- Inner bracket of a robot's computer pod. The pod hangs by it from a plate above, and it holds the computer.
- Datum: midpoint between the fixing screws, on the pod floor's upper face; z up.
- Above: the pod's roof lies at z = 110 on the inside. M4 screws come down through it at x = ±40, y = 0.
- Below: M4 screws come up through the floor at the same x and y. Nobody can hold a nut inside.
- Computer: 175 g, board 100 × 79, four holes at x = ±43, z = 23 and 81. Its back lies at y = 15 and it reaches to y = −19.
- Room: x = −72 to 62, y = −21 to 26 over the full height.
- The whole pod weighs about 0.6 kg and gets knocked.
- 500 a year.

Roof and floor need two level faces and the computer an upright one, and a channel has just those. It is 2 mm 5052, laser-cut and bent twice, with no coating because it stays inside.

The channel is 110 mm high, so it fills the pod from floor to roof. The upper screws clamp the roof between it and the plate above, and the weight passes through the web, not through the plastic walls. It is also 110 mm long, a little more than the computer's board.

The web stands behind the computer, its outer face at y = 23. Spacers pressed into 4.2 mm holes hold the board clear of it. The flanges are 37 mm deep and carry 5.4 mm holes for pressed-in M4 nuts, which answers the blind access. The open side leaves the computer's fan free.

The model, in FreeCAD:

```python
"""Pod chassis. The brief's datum lies at x = -35, y = -126, z = 34 here; the axes run the same way."""

import FreeCAD as App
import Part
from FreeCAD import Vector

WALL = 2.5
PLATE_T = 2
TOP_PLATE_Z = 146.5
POD_FOOT = 34
CHASSIS_X, CHASSIS_Y = (-90, 20), (-140, -103)
POD_SCREWS = ((-75, -126), (5, -126))
COMPUTER_X, COMPUTER_Z, COMPUTER_HOLES = -35, 86, (86, 58)


def rounded_block(y1, z0, z1, radius):
    """A block over the chassis length, from its open side to y1, with the two long edges at y1 rounded."""
    x0, x1 = CHASSIS_X
    y0 = CHASSIS_Y[0]
    block = Part.makeBox(x1 - x0, y1 - y0, z1 - z0, Vector(x0, y0, z0))
    edges = [e for e in block.Edges
             if abs(e.CenterOfMass.y - y1) < 1e-4 and abs(e.CenterOfMass.x - (x0 + x1) / 2) < 1e-4]
    return block.makeFillet(radius, edges)


COMPUTER_SCREWS = [(COMPUTER_X + a * COMPUTER_HOLES[0] / 2, COMPUTER_Z + b * COMPUTER_HOLES[1] / 2) for a in (-1, 1) for b in (-1, 1)]

top = TOP_PLATE_Z - WALL

# Folded sheet, inside radius one thickness
outside = rounded_block(CHASSIS_Y[1], POD_FOOT, top, 2 * PLATE_T)
inside = rounded_block(CHASSIS_Y[1] - PLATE_T, POD_FOOT + PLATE_T, top - PLATE_T, PLATE_T)
chassis = outside.cut(inside)

for x, y in POD_SCREWS:
    chassis = chassis.cut(Part.makeCylinder(5.4 / 2, top - POD_FOOT + 2, Vector(x, y, POD_FOOT - 1)))
for x, z in COMPUTER_SCREWS:
    chassis = chassis.cut(Part.makeCylinder(4.2 / 2, PLATE_T + 2, Vector(x, CHASSIS_Y[1] + 1, z), Vector(0, -1, 0)))

result = chassis
Part.show(result)
```
